Design the fixed stop for a robot's shoulder. Origin on the shoulder axis at the outer face of the cheek that carries it; x to the rear, y up, z outward; mm.

The cheek offers M8 screw holes at (-16, -117) and (4, -155), and holes for 12 mm pins at (1, -111) and (60, -195). An arm plate swings at z = 7.0 to 16.5, with a radius of 97 about the axis.

Swinging forward, a lug on the outside of that plate, z = 16.5 to 26, arrives at x = -30 between y = -60 and -86, and pushes rearward with 34 kN. Swinging back, an ear of the plate arrives from behind at about y = -114 with 22 kN. A rubber pad, 6.35 thick, lies between it and your face at x = 12.

24 a year, in a dusty workshop.

The stop has to reach over a moving plate to catch the lug, so it is a thick foot with a thin finger. The foot is 25.4 mm thick and ends at y = -100, 3 mm below the plate's round end. Above that, an undercut 17.5 mm deep lets the plate pass with 1 mm to spare and leaves a finger 7.9 mm thick.

The finger is 42 mm wide at its root, where the 34 kN acts 27 mm away: 34,000 × 27 / (7.9 × 42² / 6) = 395 MPa. S355 would yield, so the horn is milled from quenched and tempered 42CrMo4 bar.

The foot runs down and back to take both pins, 103 mm apart. That spacing keeps the worse one to about 42 kN, even without friction. The pins are pressed 11 mm into the foot. Two M8 screws only clamp it.

CAD program (OpenSCAD, mm):

```openscad
/* Stop horn. Its finger reaches over the far arm plate to the forward lug; the plate's ear meets its foot from behind.

Here z points into the cheek, against the brief's: the horn lies from z = 0, on the cheek, to z = -25.4. */

$fn = 96;
eps = 0.01;

NIP = 0.02;  // taken off a bore that a bearing or dowel is pressed into
CLEAR_8 = 9;
BRACE_SCREWS = [[-16, -117], [4, -155]];

// the shoulder's stop, outside the far cheek
HORN_FRONT = -30;
HORN_REAR = 12;
HORN_TOP = -58;
HORN_ROOT = -100;
HORN_T = 25.4;
HORN_FOOT = [[HORN_FRONT, -125, 20], [-8, -166, 10], [62, -213, 10], [78, -194, 10], [HORN_REAR, -132, 10]];  // corners
HORN_DOWELS = [[1, -111], [60, -195]];
HORN_DOWEL_D = 12;
HORN_DOWEL_DEPTH = 11;
HORN_UNDERCUT = 17.5;

function xy(c) = [c[0], c[1]];
function unit(v) = v / norm(v);

// Points of the arc of radius r that rounds corner p, between its neighbours
function corner_arc(before, p, after, r) =
    let (
        back = unit(before - p),
        ahead = unit(after - p),
        half = acos(back * ahead) / 2,
        centre = p + unit(back + ahead) * r / sin(half),
        start = p + back * r / tan(half) - centre,
        from = atan2(start[1], start[0]),
        side = back[0] * ahead[1] - back[1] * ahead[0] < 0 ? 1 : -1,
        sweep = side * (180 - 2 * half),
        steps = ceil($fn * abs(sweep) / 360)
    )
    [for (i = [0 : steps]) centre + r * [cos(from + sweep * i / steps), sin(from + sweep * i / steps)]];

// Closed outline through [x, y] or [x, y, radius] corners
function rounded_line(corners) =
    let (n = len(corners))
    [for (k = [0 : n - 1])
        let (c = corners[k])
        each len(c) < 3
            ? [c]
            : corner_arc(xy(corners[(k + n - 1) % n]), xy(c), xy(corners[(k + 1) % n]), c[2])];

module bore(places, d, depth) {
    for (p = places)
        translate([p[0], p[1], -depth])
            cylinder(d = d, h = depth + eps);
}

module horn_undercut() {
    translate([HORN_FRONT - 12, HORN_ROOT])
        square([HORN_REAR - HORN_FRONT + 24, HORN_TOP - HORN_ROOT + 12]);
}

module horn() {
    difference() {
        translate([0, 0, -HORN_T])
            linear_extrude(HORN_T)
                polygon(rounded_line(concat(
                    HORN_FOOT,
                    [[HORN_REAR, HORN_ROOT], [-12, HORN_TOP, 5], [HORN_FRONT, HORN_TOP]]
                )));
        translate([0, 0, -HORN_UNDERCUT])
            linear_extrude(HORN_UNDERCUT + eps)
                horn_undercut();
        bore(BRACE_SCREWS, CLEAR_8, HORN_T + eps);
        bore(HORN_DOWELS, HORN_DOWEL_D - NIP, HORN_DOWEL_DEPTH);
    }
}

horn();
```
